This shaft passes the traction torque of a field robot from a coupling to a chain sprocket. It turns at 75 rpm in both directions, with 33 N m rated and 60 N m at peak.

Positions run along the shaft from the sprocket's teeth, positive to the right:
- Two pillow blocks, bore 15, middles at −50 and +50, held by set screws
- Sprocket 06B, 13 teeth, pitch radius 19.9 mm, bore 15, with a 5 mm keyway; its hub reaches to the right, and its key is centred at +10
- Coupling hub, bore 15, with a 5 mm keyway, from −96 to −74; nothing may stick out of it to the left, where the coupling's disc slides

To the right of the second bearing the space is free to +200. Hubs and bearings must slide on by hand. It runs in the open, in dust and dew. Ten a year.

Every bore is 15 mm, so one plain diameter from end to end lets all parts slide on, with no shoulders to turn. The question is whether 15 mm is strong enough.

At peak the chain pulls 60 / 0.0199 = 3,015 N midway between bearings 100 mm apart, which bends the shaft by 75 N m. The sprocket's keyway starts there and leaves a modulus of about 259 mm³: 291 MPa, or 340 MPa with the torsion. Cold-drawn C45 of this size yields at about 500, so the peak doesn't bend it for good, as it would mild steel.

But the shaft turns under the chain's pull, so its bending reverses at every turn. At rated load it is 33 / 0.0199 × 0.1 / 4 = 41 N m, or 126 MPa on the full section of 330 mm³; at peak it is 228 MPa. Smooth C45 bears about 350 reversed, but the end of a milled keyway divides that by about 2.5, to 140. This leaves hardly any margin at rated load, and the peak is 60 % over. So C45 is too weak in fatigue, and the shaft is made of 42CrMo4, quenched and tempered to 1,100 MPa, at the same size. That bears about 550 / 3 = 180 MPa at the keyway, 1.4 times the rated load. The peak still lies above it, and may last for starts and snags, not for hours on end. This steel yields at about 900 MPa, against the 340 at peak.

The bright bar is bought quenched and tempered, so no hardening warps the finished shaft. It is faced to 263.5 mm and ground to 14.98 mm for a sliding fit. Two keyways, 5 wide and 3 deep for 20 mm keys, are milled in one line, centred 12 and 105.5 mm from the left end. That end stops 0.5 mm inside the coupling's face. The right end runs on plain to +168. Blackening doesn't change the fit, but it keeps rust off only while it is oiled, so the shaft is oiled when it is built in and again after wet days.

CAD program (build123d, mm):

```python
"""Cross shaft, along +z from its left end: z = 0 lies at -95.5 from the sprocket's teeth. Its keyways open toward +x."""

"""tapped could name "start" or "end", for an M8 end screw; this shaft has none."""

from build123d import *

X = Vector(1, 0, 0)
Z = Vector(0, 0, 1)
DOWN = (Align.CENTER, Align.CENTER, Align.MAX)
SLIP = 0.02
LEAD_IN = 0.8
END_GAP, END_THREAD = 0.5, 20  # the shaft's end stops this far inside the coupling's face; depth of a tapped end, not used here
SHAFT_D = 15  # of 42CrMo4, quenched and tempered to 1,100 MPa: C45 is too weak in fatigue at the sprocket's keyway
SPUR_X = -155
SPUR_GEAR_X = SPUR_X + 10
SPUR_SHOULDER = 17
OLDHAM_HUB = 22
OLDHAM_DISC = 10
OLDHAM_FACE = SPUR_SHOULDER + OLDHAM_HUB + OLDHAM_DISC  # from the middle of the gears in the reducer that drives the coupling, to the left face of the hub on this shaft
CROSS_ENDS = (SPUR_GEAR_X + OLDHAM_FACE + END_GAP, 168)


def at(origin, z=Z, x=None):
    """The place with this origin, z axis and x axis."""
    return Location(Plane(origin, x_dir=x, z_dir=z))


def turned(steps, bore=0, edge=LEAD_IN):
    """A turned piece along +z from steps of (diameter, length), chamfered at both ends."""
    points, z = [], 0
    for d, length in steps:
        points += [(d / 2, z), (d / 2, z + length)]
        z += length
    first, last = steps[0][0] / 2, steps[-1][0] / 2
    with BuildPart() as piece:
        with BuildSketch(Plane.XZ):
            Polygon((bore / 2, 0), (first - edge, 0), (first, edge), *points[1:-1], (last, z - edge), (last - edge, z), (bore / 2, z), align=None)
        revolve(axis=Axis.Z)
    return piece.part


KEYS = {15: (5, 20, 3, 2.3), 20: (6, 20, 3.5, 2.8)}  # DIN 6885 by shaft: width, length, depth in the shaft, depth in the hub


def key_place(d, z):
    """Where a key lies on a shaft along z: its keyway opens toward +x."""
    return at((d / 2 - KEYS[d][2], 0, z), X, Z)


def keyway(d, z):
    width, length, depth, _ = KEYS[d]
    with BuildPart() as room:
        with BuildSketch(Plane(key_place(d, z))):
            SlotOverall(length + 0.2, width)
        extrude(amount=depth + 1)
    return room.part


def drilled(d, depth):
    """A blind hole down from z = 0, with the point that its drill leaves; threads stand at their major diameter."""
    with BuildPart() as room:
        Cylinder(d / 2, depth, align=DOWN)
        with Locations((0, 0, -depth)):
            Cone(0, d / 2, 0.3 * d, align=DOWN)
    return room.part


HUB_KEY = 10  # from a sprocket's teeth to the middle of its key
OLDHAM_KEY = 12  # from a shaft's end
CROSS_KEYS = (OLDHAM_KEY, HUB_KEY - CROSS_ENDS[0])
steps = [(SHAFT_D - SLIP, CROSS_ENDS[1] - CROSS_ENDS[0])]
d = SHAFT_D
keys = CROSS_KEYS
tapped = ()

length = sum(step[1] for step in steps)
with BuildPart() as piece:
    add(turned(steps))
    for z in keys:
        add(keyway(d, z), mode=Mode.SUBTRACT)
    for end in tapped:
        with Locations(Pos(0, 0, length) if end == "end" else Rot(180, 0, 0)):
            add(drilled(8, END_THREAD), mode=Mode.SUBTRACT)

result = piece.part
```
